Piston rod wanted for the cylinder that tilts a demolition breaker. The cylinder has a 40 mm bore and works at up to 18 MPa. It measures 357 mm between pins when closed, and its stroke is 248 mm.

With the cylinder closed, and measured from the base pin, the piston fills 29 to 54 mm. It is tapped M20 × 1.5 right through and bears on the rod's shoulder. At the other end the rod is welded to a steel eye, on a flat 19 mm short of the eye's pin. Between them it slides through a head with a seal and a wiper for a 25 mm rod; these are pushed on from the piston's end.

The rod pushes with 22.6 kN and pulls with 13.8 kN. Concrete dust settles on it all day. 100 a year.

Length follows from the closed cylinder: 357 − 54 − 19 = 284 mm from the piston's shoulder to the eye. A threaded stud adds 24 mm, so it ends just inside the piston's face.

I turn the rod from S355, which welds to the eye, then grind it and chrome it hard against dust and wear. It is 24.94 mm across. Buckling is no worry: even taken as a 25 mm bar over the full 605 mm between pins, it holds 109 kN against 22.6.

The stud's thread ends in an undercut of 17.6 mm, so the piston seats squarely on the shoulder. The pull of 13.8 kN gives 57 MPa there. A slim taper, 1 mm over 3 mm, leads the seals on. At the eye a 3 mm bevel makes room for the weld.

The model, in CadQuery:

```python
"""Tilt cylinder rod. z = 0 is the piston's shoulder, 54 mm from the base pin when closed; z runs toward the eye."""

import cadquery as cq

PIN_PLAY = 0.06
EYE_FLAT = 19
CYL4 = {"rod": 25, "closed": 357, "floor": 29}
ROD_STUD = 20
PISTON = 25


def rod_length(ram):
    return ram["closed"] - EYE_FLAT - ram["floor"] - PISTON


ram = CYL4

r, stud, end = (ram["rod"] - PIN_PLAY) / 2, ROD_STUD / 2, rod_length(ram)

result = (
    cq.Workplane("XZ")
    .polyline([
        (0, 1 - PISTON),
        (stud - 1.5, 1 - PISTON),
        (stud, 2.5 - PISTON),
        (stud, -4),
        (stud - 1.2, -4),
        (stud - 1.2, 0),
        (r - 1, 0),
        (r, 3),
        (r, end - 3),
        (r - 3, end),
        (0, end),
    ])
    .close()
    .revolve(360, (0, 0, 0), (0, 1, 0))
)
```
